- Carries the tool flange of a robot arm, runs in a bearing and is driven by a servo horn.
- Heights from the horn's front face, z = 0; mm.
- Horn: 15 across, four M2 threads on an 8 mm square.
- Bearing: 20 x 27 x 4, from z = 0 to 4; the inner ring is about 22.5 outside.
- Tool flange: a cap with a 34.4 bore, its inner face at z = 15.5, M2 threads on a 30 circle at 0°, 90°, 180°, 270°. It is fitted to this part first.
- After that the horn's screws can be reached only through the flange's 4.9 holes, which lie on the same 8 mm square.
- The barrel round the bearing ends at z = 4.5 and stands still.
- 0.45 N m at stall, 200 g at the tool.
- 300 a year.

Order of assembly shapes this hub. The flange goes on first, so its screws enter from below and the horn's screws from above, through the flange's own holes.

It is turned from 6061 bar. The journal is 19.97 mm, a slip fit that is bonded, and it alone centres the hub; there is no pilot on the horn to fight it. The shoulder above is 21.6 mm and starts 0.2 mm clear of the ring.

That narrow shoulder runs up to a flange 34.3 mm across and 2 mm thick, and leaves room under it for the heads of the four M2 screws. A 16 mm bore from the top ends in a 6 mm web, where the heads of the horn's screws sit.

Those screws carry the torque by clamping: 0.45 / 0.00566 = 80 N at their circle. At a friction of 0.15 that takes 80 / 0.15 = 530 N of clamping force, or 133 N each. An M2 screw tightened to 0.2 N m gives about 500 N, so a dowel is not needed.

The part in build123d (millimetres):

```python
"""Tool hub."""

import math
from collections import namedtuple
from build123d import *

PLAY = 0.2  # gap between the bearing's ring and the shoulder
CLEAR = {2: 2.4, 2.5: 2.9, 3: 3.4, 4: 4.5, 5: 5.5}
PITCH = {2: 0.4, 2.5: 0.45, 3: 0.5, 4: 0.7, 5: 0.8}
CHAMFER = 0.3
SLIP = 0.03  # thin bearing rings bear no press fit: they slip on, and in aluminium are bonded with a releasable retaining compound
DOWEL_FREE = 3.02
Horn = namedtuple("Horn", "d circle thread spline screw recess dowels")
PIN_GRID = 8  # toy-brick pin holes: 8 mm grid, 4.9 bore, 7.8 long, 6.2 x 0.8 counterbore
TOOL_HORN = Horn(15, PIN_GRID * math.sqrt(2), 2, 4, 2, 4.4, ())
Bearing = namedtuple("Bearing", "bore outside width ball count")
TOOL_BEARING = Bearing(20, 27, 4, 1.6, 20)
Hub = namedtuple("Hub", "bearing horn neck bore shoulder_d flange_d flange_z top circle angles thread tapped slot")
HUB_WEB = 6
HUB_CENTRE = 7
HUB_THREAD_DEPTH = 8
DOWEL_SLOT = 1
DIAGONALS = (45, 135, 225, 315)
TOOL_HUB = Hub(TOOL_BEARING, TOOL_HORN, 0, 16, 21.6, 34.3, 13.5, 15.5, 30, (0, 90, 180, 270), 2, False, None)
HERE = Location()
CUT = Mode.SUBTRACT


def circle(d, angles=(0, 90, 180, 270)):
    return [(d / 2 * math.cos(math.radians(a)), d / 2 * math.sin(math.radians(a))) for a in angles]


def rods(d, z0, z1, places=((0, 0),), mode=Mode.ADD, frame=HERE):
    """Cylinders along z at places (x, y)."""
    with Locations(*[frame * Pos(x, y, (z0 + z1) / 2) for x, y in places]):
        Cylinder(d / 2, abs(z1 - z0), mode=mode)


def turned(profile, mode=Mode.ADD):
    """A body of revolution about z from corners (diameter, z)."""
    with BuildSketch(Plane.XZ) as half:
        Polygon(*[(d / 2, z) for d, z in profile], align=None)
    revolve(half.sketch, Axis.Z, mode=mode)


def radial_slot(width, radii, z, angle):
    """Cuts a round-ended slot whose ends' centres lie at two radii."""
    with BuildSketch(Plane(Rot(0, 0, angle) * Pos(sum(radii) / 2, 0, z[0]))) as outline:
        SlotCenterToCenter(radii[1] - radii[0], width)
    extrude(outline.sketch, z[1] - z[0], mode=CUT)


def hub_outside(hub):
    """Corners (diameter, z) from the horn's face to the top of the flange."""
    journal, seat = hub.bearing.bore - SLIP, hub.neck + hub.bearing.width + PLAY
    neck = [(hub.horn.d, 0), (hub.horn.d, hub.neck)] if hub.neck else []
    return [*neck, (journal - 2 * CHAMFER, hub.neck), (journal, hub.neck + CHAMFER), (journal, seat), (hub.shoulder_d, seat), (hub.shoulder_d, hub.flange_z),
            (hub.flange_d, hub.flange_z), (hub.flange_d, hub.top - CHAMFER), (hub.flange_d - 2 * CHAMFER, hub.top)]


hub = TOOL_HUB

holes, dowel = circle(hub.circle, hub.angles), hub.horn.circle / 2
with BuildPart() as part:
    turned([*hub_outside(hub), (hub.bore, hub.top), (hub.bore, HUB_WEB), (HUB_CENTRE, HUB_WEB), (HUB_CENTRE, 0)])
    rods(CLEAR[2], 0, HUB_WEB, circle(hub.horn.circle, DIAGONALS), CUT)
    if hub.tapped:
        rods(hub.thread, max(hub.top - HUB_THREAD_DEPTH, hub.flange_z if hub.circle > hub.shoulder_d else 0), hub.top, holes, CUT)
        if hub.circle < hub.bearing.bore:
            rods(hub.thread - PITCH[hub.thread], hub.neck, hub.top, holes, CUT)
    else:
        rods(CLEAR[hub.thread], hub.flange_z, hub.top, holes, CUT)
    if hub.slot:
        radial_slot(hub.slot[0], (0, hub.slot[1]), (0, hub.top), 90)
        radial_slot(DOWEL_FREE, (dowel - DOWEL_SLOT / 2, dowel + DOWEL_SLOT / 2), (0, HUB_WEB), 270)

result = part.part
```
